On the knuckle shaft of a prosthetic hand the flat metal cores of index and middle finger must stand 10 mm apart, face to face. A cross rod, 12 mm from the shaft, already fixes that distance farther out and takes the side loads; your part only keeps the cores from creeping together along the shaft.

From the shaft's axis: the shaft is splined, 8.8 mm over its teeth, and the openings in the cores are 9.0 mm across. The thumb's steel link passes between the fingers, and its edge comes to 6.6 mm from the axis when the hand is fully open. Shaft, cores and your part all swing together through 49 degrees. It is greasy in there, and dry of water. Make it for 1,000 hands a year, one in each.

With hardly any load, a plain ring will do, and acetal won't mark the cores or rattle on the spline. It is turned and drilled on the rod and faced to its 10 mm length in a second chucking.

The bore is 8.9 mm, so it slides over the spline's 8.8 mm without needing teeth of its own.

The outside has to be larger than the cores' 9.0 mm openings and smaller than the link allows. At 10.6 mm the wall is 0.85 mm. After the 0.2 mm chamfers, each end bears on the core between 9.3 and 10.2 mm diameter, fully outside the opening. The link passes with 6.6 − 5.3 = 1.3 mm to spare at full opening.

CAD program (CadQuery, mm):

```python
"""Hub spacer."""

import cadquery as cq

FLOAT = 0.1  # on the bore's diameter, to slide over the spline
INDEX_PITCH = 13
CORE_T = 3
SPLINE_MAJOR = 8.8
HUB_SPACER_D = 10.6  # clears the link at full opening
INDEX_GAP = INDEX_PITCH - CORE_T


def ring(outer, bore, length, edge=0.2):
    return (
        cq.Workplane("XY")
        .circle(outer / 2)
        .circle(bore / 2)
        .extrude(length)
        .edges("%CIRCLE")
        .chamfer(edge)
    )


result = ring(HUB_SPACER_D, SPLINE_MAJOR + FLOAT, INDEX_GAP)
```
